This rod carries 200 A from an elbow's lug into the bushing's sprung contact, which takes 12.7 mm. Arcing wears it, so crews replace it through the socket, without seeing the thread.

Put the datum at the lug's flat seat. Behind the seat is a 3/8-16 UNC hole through 11.75 mm of copper, countersunk to 9.8 mm, then a 10.2 mm pocket that ends 17.7 mm in. Conducting length in front: 93 mm.

A 7 mm glass-fibre pin enters the front end by 12 mm. It has a groove 6 mm across and 4 mm wide, centred 5.5 mm inside that end, and must never pull out.

The wrench is a bent wire of 3 mm with an 8 mm hook, reaching down beside the rod from the front. It tightens to 13.6 N·m. Surfaces must stay conductive in damp air. 100,000 a year, plus spares.

Hard-drawn copper conducts well and has the strength for the thread. The rod is turned from bar and tinned against damp.

Its weakest section is the 7.5 mm relief behind the shoulder. At 13.6 N·m the clamp force is about 7,100 N, or 160 MPa there. About 7 N·m of the torque also twists the relief, by 85 MPa, which makes some 220 MPa together. Hard-drawn copper yields near 300 MPa, so it stands this. The relief lets the shoulder seat fully, and the seat then shares the current.

Ahead of the thread, a plain pilot 7.5 mm across and 5.5 mm long finds the hole first, since the fitter can't see it. It stops 0.7 mm short of the pocket's end.

The front end is bored 7.2 mm wide and 12.5 mm deep for the pin. The wall is crimped down to 12 mm outside, which fills the pin's groove.

A 5.3 mm cross hole takes the wrench's hook. It lies 76 mm from the seat, just behind the bore: as near the front as solid copper allows. It is sized for a hardened 5 mm wire, because the brief's 3 mm wire can't give the torque: at 13.6 N·m a 3 mm shank sees about 2,600 MPa in twist, and even spring steel yields near 5 N·m. That would leave the seat under-clamped, and it could overheat. A 5 mm wire sees about 550 MPa in twist, and 1,100 MPa in bending where the hook begins. The wrench's designer is therefore asked for a 5 mm wire, hardened to yield above 1,400 MPa. Its hook must be 6.5 mm long with a square corner, not 8 mm, because the rubber socket leaves only about 11.5 mm beside the rod for hook and wire together. As the rod is round, about 5.9 mm of this hook bears on the hole's sides, and at full torque it presses on the copper with about 310 MPa. That is just above plain yield. Deep in the hole the copper round the hook props it, but near the surface the rod's side thins out. There the hook's outer half presses with about 4,600 N, and the copper resists on two shear planes of 27 mm² in all. They see about 170 MPa, and hard-drawn copper yields in shear at about the same. So the hole has no margin, and its thin rim can bruise. A trial at full torque must show that the hole holds the hook, and that no burr stands proud where the sprung contact slides.

CAD program (CadQuery, mm):

```python
"""Probe rod."""

import cadquery as cq

CHAMFER = 0.8
PROBE_D = 12.7
THREAD_D = 9.525
THREAD_L = 11.5
PILOT_D, STUD_L, RELIEF_D, RELIEF_L = 7.5, 17, 7.5, 2.5
ROD_L, ROD_BREAK = 93, 0.3
WRENCH_Z, WRENCH_D = 76, 5.3  # for a wrench of 5 mm wire that reaches down beside the rod, with a hook 6.5 long
PIN_BORE = 7.2
PIN_BORE_L = 12.5
KEY_D = 6
KEY_W = 4
CRIMP_Z = -5.5
CRIMP_D = 12


def probe_blank():
    """The rod before it is crimped. The shoulder lies at z = 0, and relief, thread and pilot point to -Z."""
    body, crest, neck, pilot = PROBE_D / 2, THREAD_D / 2, RELIEF_D / 2, PILOT_D / 2
    rod = (
        cq.Workplane("XZ")
        .polyline([(0, -STUD_L), (pilot, -STUD_L), (pilot, -THREAD_L), (crest, crest - pilot - THREAD_L),
                   (crest, -RELIEF_L), (neck, -RELIEF_L), (neck, 0), (body, 0), (body, ROD_L), (0, ROD_L)])
        .close()
        .revolve(360, (0, 0, 0), (0, 1, 0))
        .faces("<Z").edges().chamfer(CHAMFER)
        .faces(">Z").edges().chamfer(ROD_BREAK)
        .faces(">Z").workplane(origin=(0, 0, ROD_L)).hole(PIN_BORE, PIN_BORE_L)
    )
    # Cross hole for the wire wrench
    wrench_hole = cq.Workplane("YZ", origin=(0, 0, WRENCH_Z)).circle(WRENCH_D / 2).extrude(PROBE_D, both=True)
    return rod.cut(wrench_hole)


def ring(outer, inner):
    """A ring as wide as the key, at the height of the crimp."""
    return (
        cq.Workplane("XY", origin=(0, 0, ROD_L + CRIMP_Z))
        .circle(outer / 2)
        .circle(inner / 2)
        .extrude(KEY_W / 2, both=True)
    )


# The wall is crimped into the pin's groove; its sloping flanks are drawn square
result = probe_blank().cut(ring(PROBE_D, CRIMP_D)).union(ring(PIN_BORE, KEY_D))
```
